Right half of a toy excavator's boom. Datum: foot pivot, x toward the stick pivot at x = 171, y from the seam.

- Foot: runs on a 7.8 mm tube in an 18.4 mm fork.
- Stick: 18 mm wide over its hub, with 8.05 mm holes. A screw from the right enters the left half's 4.7 mm post, which ends 5.8 mm left of the seam.
- Boom cylinder: 13.8 mm thick, pinned at (75, 7), pushing toward 38 degrees above x.
- Stick cylinder: equally thick, pinned at (101.2, 33.5), lying 5 to 12 degrees below x.
- Both have 3.2 mm pins reaching 7.5 mm from the seam, pushed in by hand.
- Left half: 2.4 mm ribbed pegs, 4 mm long, at (22, 14), (45, 27), (95, 14) and (143, 3).
- Two hose clips, with 6 mm necks, on the back at x = 17.5 and 69.

Each cylinder pushes with up to 81 N; the whole boom bends with 2.4 N·m at x = 75. 60,000 a year.

Everything here hangs on four axes across the seam, so a shell parted at the seam suits it: ABS, injection moulded, with 1.6 mm walls. The body is 8.4 mm deep per half. At the foot a raised ring brings it to 9.0 mm, leaving 0.2 mm to the fork.

Near the stick the shell flares to 15.8 mm and forms one side of a fork. From it grows the tube that the stick turns on, 7.8 mm thick and tapering to 7.45 mm so that it draws. The screw's head sits inside it.

The cylinders' pins click into round pockets through slots of 2.8 mm. Both slots open roughly square to the push, so 81 N can't drive a pin out. The back passes 9 mm under the stick cylinder's pin, which leaves nearly 2 mm below the barrel.

The opening for the boom cylinder cuts away the lower wall and is the weakest place. Both halves together keep about 350 mm³ there: 2,400 / 350 = 7 MPa.

The part in CadQuery (millimetres):

```python
"""Boom right."""

import math
import cadquery as cq

WALL = 1.6
DRAFT = 1
RIB_DRAFT = 0.6
BORE_DRAFT = 0.55  # long pegs and journals taper so that their steel draws
CLOSE = 0.15
EASE = 0.02
CRUSH = 0.2
LEAD = 0.3  # chamfer on pegs and at the mouths of holes
RELIEF = 0.5
PEG_D, PEG_L = 2.4, 4
CLEAR_D = 2.6
SINK_D = 5.2
BOSS_D = 4.6
TUBE_D = 7.9
SEAT = 1.4  # plastic under a screw's head
HALF, GAP = 8.4, 9.2  # half the width of boom and stick, and of the forks that they turn in
JOURNAL_HOLE, THRUST_D, POST_TIP, EYE_END = TUBE_D + 0.15, 11.6, 5.8, 4.4
CUP_D = 14
CUP_WALL = 1.6
CUP_BOSS = 6.4
CUP_SLOT = 2.8
TRUNNION_D = 3.2
BARREL_CUP = (7.3, 13)
BOOM_L, FLARE, FORK_HALF, FORK_ROOT = 171, (152, 160), 15.8, 162.3
BOOM = [(-15.2, 1.3, 11), (-3.4, -14.8, 11), (42, 9.3, 60), (176.5, -9.2, 3), (179.5, 5.6, 2.5), (154, 10.3), (28.9, 43.9, 50)]
BOOM_PANEL = [(31.5, 7.5, 1), (47, 10.3, 40), (66, 8.5), (71, 16), (80, 16), (85, 5.8), (143.5, -2.4, 1), (136.5, 12.8, 1), (47, 37, 6), (32, 18.5, 3)]
FOOT_PLATE = [(-5.5, 7.5), (-6.5, -4), (3, -8), (21.7, -0.4, 3), (17.5, 29, 1)]
BOOM_BOLTS = [(35, 10.7), (48, 32.8), (58.5, 12.3), (89.5, 23.2), (104.5, 5.8), (134.7, 10.4), (139.8, 0.6), (15.3, 23.8), (18.3, 2.5)]
BOOM_DIMPLES, BOOM_PEGS = [(29.5, 27), (145, 7)], [(22, 14), (45, 27), (95, 14), (143, 3)]
BOOM_RAM_PIN, STICK_RAM_PIN = (75, 7), (101.2, 33.5)
BOOM_RAM_OPENING, STICK_RAM_STEM = (59, 87, -5, 11), [(90, 26.5), (108, 21.7), (107, 33), (95.3, 37)]
BOOM_CLIPS = [(17.5, 31.1, 31), (69, 33.1, -15)]  # on the back: x, z, slope
BOOM_CUPS = [(BOOM_RAM_PIN, BARREL_CUP, -50), (STICK_RAM_PIN, BARREL_CUP, 95)]
CLIP_NECK = 6


def point(p):
    return complex(*p[:2])


def phase(c):
    return math.atan2(c.imag, c.real)


NECK_D = 6


def path(points, plane, height):
    """Closed lines through (x, y), with an arc at each (x, y, radius)."""
    spots, corners = [point(p) for p in points], []
    for k, (p, here) in enumerate(zip(points, spots)):
        if len(p) < 3:
            corners.append([here])
            continue
        back, on = ((q - here) / abs(q - here) for q in (spots[k - 1], spots[(k + 1) % len(spots)]))
        half, middle = abs(phase(on / back)) / 2, (back + on) / abs(back + on)
        corners.append([here + back * p[2] / math.tan(half), here + middle * p[2] * (1 / math.sin(half) - 1), here + on * p[2] / math.tan(half)])
    corners = [[(c.real, c.imag) for c in corner] for corner in corners]
    wire = cq.Workplane(plane).workplane(offset=height).moveTo(*corners[0][0])
    for k, corner in enumerate(corners):
        if k:
            wire = wire.lineTo(*corner[0])
        if len(corner) == 3:
            wire = wire.threePointArc(corner[1], corner[2])
    return wire.close()


def sense(points):
    return math.copysign(1, sum(a[0] * b[1] - a[1] * b[0] for a, b in zip(points, [*points[1:], points[0]])))


def inset(points, by):
    """The same outline, so much further in."""
    spots, way, out = [point(p) for p in points], sense(points), []
    for k, (p, here) in enumerate(zip(points, spots)):
        come, go = (d / abs(d) for d in (here - spots[k - 1], spots[(k + 1) % len(spots)] - here))
        bend = phase(go / come)
        moved = here + way * 1j * (come + go) / abs(come + go) * by / math.cos(bend / 2)
        radius = p[2] - by * math.copysign(1, bend * way) if len(p) > 2 else 0
        out.append((moved.real, moved.imag, radius) if radius > 0.45 else (moved.real, moved.imag))
    return out


def rectangle(x0, x1, y0, y1):
    return [(x0, y0), (x1, y0), (x1, y1), (x0, y1)]


def turned(points, at, angle):
    """The points turned by the angle, then moved to their place."""
    c, s = math.cos(math.radians(angle)), math.sin(math.radians(angle))
    return [(at[0] + x * c - y * s, at[1] + x * s + y * c) for x, y in points]


def bar(at, length, width, angle=0):
    return turned(rectangle(-length / 2, length / 2, -width / 2, width / 2), at, angle)


def hexagon(at, flats):
    radius = flats / math.sqrt(3)
    return [(at[0] + radius * math.cos(math.radians(a)), at[1] + radius * math.sin(math.radians(a))) for a in range(30, 390, 60)]


def block(points, start, end, lean=0):
    """The outline drawn out sideways from start to end; its walls lean in by so many degrees on the way."""
    if not lean:
        return path(points, "XZ", start).extrude(end - start)
    far = inset(points, abs(end - start) * math.tan(math.radians(lean)))
    return cq.Workplane(obj=cq.Solid.makeLoft([path(points, "XZ", start).val(), path(far, "XZ", end).val()], True))


def round_body(profile, places):
    """A profile of (radius, height) turned about the sideways axis, at each place."""
    return cq.Workplane("XZ").newObject([
        cq.Workplane("XY", origin=(x, 0, z)).polyline([(r, -h) for r, h in profile]).close().revolve(360, (0, 0), (0, 1)).val()
        for x, z in places
    ])


def discs(places, d, start, end, lean=0):
    less = abs(end - start) * math.tan(math.radians(lean))
    return round_body([(0, start), (d / 2, start), (d / 2 - less, end), (0, end)], places)


def narrowing(length):
    """A long peg or cored hole has draft."""
    return abs(length) * math.tan(math.radians(BORE_DRAFT))


def hole(at, d, mouth, end):
    way = math.copysign(1, end - mouth)
    return round_body([(0, mouth), (d / 2 + LEAD, mouth), (d / 2, mouth + way * LEAD), (d / 2 - narrowing(end - mouth), end), (0, end)], [at])


def sockets_to(body, places, wall):
    """Six-sided, for pegs."""
    floor = PEG_L + 0.3
    body = body.union(discs(places, PEG_D + 2.8, wall, 0, DRAFT))
    for at in places:
        body = body.cut(block(hexagon(at, PEG_D + EASE), 0, floor))
    depth = LEAD + CRUSH
    body = body.cut(round_body([(0, 0), (PEG_D / 2 + LEAD, 0), (PEG_D / 2 - CRUSH, depth), (0, depth)], places))
    return body.cut(discs(places, PEG_D - CRUSH, floor, wall, BORE_DRAFT))


def cup_slot(at, faces, toward):
    slot = [(0, -CUP_SLOT / 2), (3, -CUP_SLOT / 2), (8, -2.6), (8, 2.6), (3, CUP_SLOT / 2), (0, CUP_SLOT / 2)]
    return block(turned(slot, at, toward), 0, faces[1] - 1.8, RIB_DRAFT)


def cup(body, at, faces, toward, groove, stem=None):
    """A round pocket for a trunnion, shaped outside like a slotted screw head; the pin clicks in from the side given."""
    inner, outer = faces
    ceiling, boss_end = outer - 1.8, NECK_D / 2 + 0.5
    under = min(inner, HALF - 1.4) if stem else inner
    if stem:
        body = body.union(block(stem, under, HALF, DRAFT))
    return (
        body.union(discs([at], CUP_D, under, outer - 1, DRAFT))
        .union(discs([at], CUP_D - 0.3, outer - 1, outer, 35))
        .cut(block(bar(at, CUP_D, 1.1, groove), outer, outer - 0.6))
        .cut(discs([at], CUP_D - 2 * CUP_WALL, inner - 0.6, ceiling, DRAFT))
        .union(discs([at], CUP_BOSS, ceiling, boss_end, DRAFT))
        .cut(hole(at, TRUNNION_D - 2 * narrowing(boss_end) + CLOSE, boss_end, ceiling))
        .cut(cup_slot(at, faces, toward))
    )


def journal(body, at, face):
    """The right half of a fork: a tube that the next link turns on, with the screw's seat at its far end."""
    return (
        body.union(discs([at], THRUST_D, face - WALL, GAP, DRAFT))
        .union(discs([at], TUBE_D - 0.1, GAP, 0.3 - GAP, BORE_DRAFT))
        .cut(discs([at], SINK_D, face + 1, SEAT - POST_TIP, RIB_DRAFT))
        .cut(hole(at, BOSS_D + 0.2, 0.3 - GAP, -POST_TIP))
        .cut(discs([at], CLEAR_D, 0, -GAP))
    )


def bearing_eye(body):
    return (
        body.union(discs([(0, 0)], THRUST_D + 0.8, HALF - WALL, EYE_END, DRAFT))
        .union(discs([(0, 0)], THRUST_D + 0.6, HALF, GAP - 0.2))
        .cut(hole((0, 0), JOURNAL_HOLE, GAP - 0.2, EYE_END))
    )


def boom_body(wall):
    plan = inset([(-30, 5), (-30, -HALF), (FLARE[0], -HALF), (FLARE[1], -FORK_HALF), (200, -FORK_HALF), (200, 5)], wall)
    return block(inset(BOOM, wall), 0, FORK_HALF + 1, RIB_DRAFT).intersect(path(plan, "XY", -30).extrude(90))


def boom_shell():
    shell = (
        boom_body(0)
        .cut(boom_body(WALL))
        .cut(block(rectangle(FORK_ROOT, 190, -20, 20), 0, GAP, DRAFT))
        .cut(block(rectangle(*BOOM_RAM_OPENING), 0, BARREL_CUP[0], DRAFT))
    )
    for x, z, slope in BOOM_CLIPS:
        shell = shell.cut(block(bar((x, z), CLIP_NECK + 0.2, 5, slope), 0, WALL / 2 + 0.1))
    for plate in (BOOM_PANEL, FOOT_PLATE):
        shell = shell.union(block(plate, HALF, HALF + RELIEF, 20))
    shell = shell.union(discs(BOOM_BOLTS, 2.6, HALF + RELIEF, HALF + 1.1, 25))
    shell = shell.cut(discs(BOOM_DIMPLES, 1.6, HALF, HALF - 0.6))
    for x, z, length, angle in ((33, 19, 24, 100), (120, 9, 15, 80)):  # ribs
        shell = shell.union(block(bar((x, z), length, 1.1, angle), HALF - WALL, HALF - WALL - 3, DRAFT))
    shell = cup(shell, *BOOM_CUPS[0], 60)
    shell = cup(shell, *BOOM_CUPS[1], 15, STICK_RAM_STEM)
    return bearing_eye(shell)


def make_boom_right():
    shell = journal(boom_shell(), (BOOM_L, 0), FORK_HALF)
    return sockets_to(shell, BOOM_PEGS, HALF - WALL)


result = make_boom_right()
```
